Behind the red "open" button of a circuit breaker, something has to carry the finger's push to the release shaft. Depths are measured in mm behind the front face.

- The plastic button moves in by 7.5. Its boss is 8 across, with a 4 mm bore from depth 2.5 to 9.
- A fixed wall from depth 17 to 19.5 has an 8.2 mm guide hole. A spring pushes the button outward, and the wall's back must stop it flush with the face.
- The target is a bolt head at depth 62, 18 above the release shaft. That shaft's axis is at depth 72.
- A full push should turn the shaft by 18° and no further. The head's face tilts as it turns, and the contact then lies at depth 67.1.
- At rest there must be a gap to the bolt head.
- Dry indoor air; 1,000 needed yearly.

Length is what matters here. At full push the tip should stand just short of depth 67.1. Taking off the 7.5 mm of travel puts it at 59.5 at rest, which leaves 2.5 mm to the bolt head.

The stem is 8 mm bright bar in free-cutting steel, zinc-plated, and slides in the 8.2 mm hole. One end is turned down to 4.08 mm over 6 mm and pressed into the button's 4 mm bore. The shoulder seats on the boss, so the push doesn't rest on the press fit.

A 6 mm groove for an E-clip begins at depth 19.5, level with the back of the wall. The clip stops the button flush against its spring.

The tip is rounded with a radius of almost 4 mm, because the bolt head tilts by 18° and a square end would ride on its edge.

The part in CadQuery (millimetres):

```python
"""Trip stem. Its tip points up z; z = 0 is the bottom of the button's bore, at depth 2.5 with the button at rest."""

from math import cos, radians, sin
import cadquery as cq

FRONT = 308
COVER_T = 1.5
FASCIA_Z = 225
FASCIA_DEEP = 17.5
FACE = FRONT + COVER_T + FASCIA_DEEP
BUTTON_WELL = 17
BUTTON_CAP = 2.5
TIGHT = 0.04
TRIP = cq.Vector(255, 207)
THROW = 18  # turn of the release shaft, in degrees
SHAFT_FLAT = 4
PADDLE_T = 2
PADDLE_FACE = SHAFT_FLAT + PADDLE_T

BOLT_HEADS = {6: 4, 12: 7.5}  # ISO 4017
CLIPS = {6: (5, 11, 0.7), 8: (6, 12, 0.7), 10: (8, 16, 1), 12: (9, 18.5, 1.1)}  # DIN 6799 by shaft: groove, outside, thickness


def clip_seat(shaft):
    """The step that takes an E-clip."""
    return CLIPS[shaft][0], CLIPS[shaft][2] + 0.05


BUTTON_SKIRT = 9.5
BUTTON_TRAVEL = BUTTON_WELL - BUTTON_SKIRT
shaft = TRIP
face = PADDLE_FACE + BOLT_HEADS[6]

pushed = (face + 4 - (FASCIA_Z - shaft.y) * sin(radians(THROW))) / cos(radians(THROW)) - 4
length = round(FACE - BUTTON_CAP - BUTTON_TRAVEL - shaft.x - pushed - 0.1, 1)
seat = BUTTON_SKIRT - 0.5 - BUTTON_CAP
groove, wide = clip_seat(8)
start, edge = 0.5, 0.3
spigot = 2 + TIGHT
dome = 3.95

stem = (
    cq.Workplane("XZ")
    .moveTo(0, start)
    .lineTo(spigot - edge, start)
    .lineTo(spigot, start + edge)
    .lineTo(spigot, seat)
    .lineTo(4, seat)
    .lineTo(4, BUTTON_WELL)
    .lineTo(groove / 2, BUTTON_WELL)
    .lineTo(groove / 2, BUTTON_WELL + wide)
    .lineTo(4, BUTTON_WELL + wide)
    .lineTo(4, length - dome)
    .tangentArcPoint((4 - dome, length), relative=False)
    .lineTo(0, length)
    .close()
    .revolve(360, (0, 0), (0, 1))
)

result = stem
```
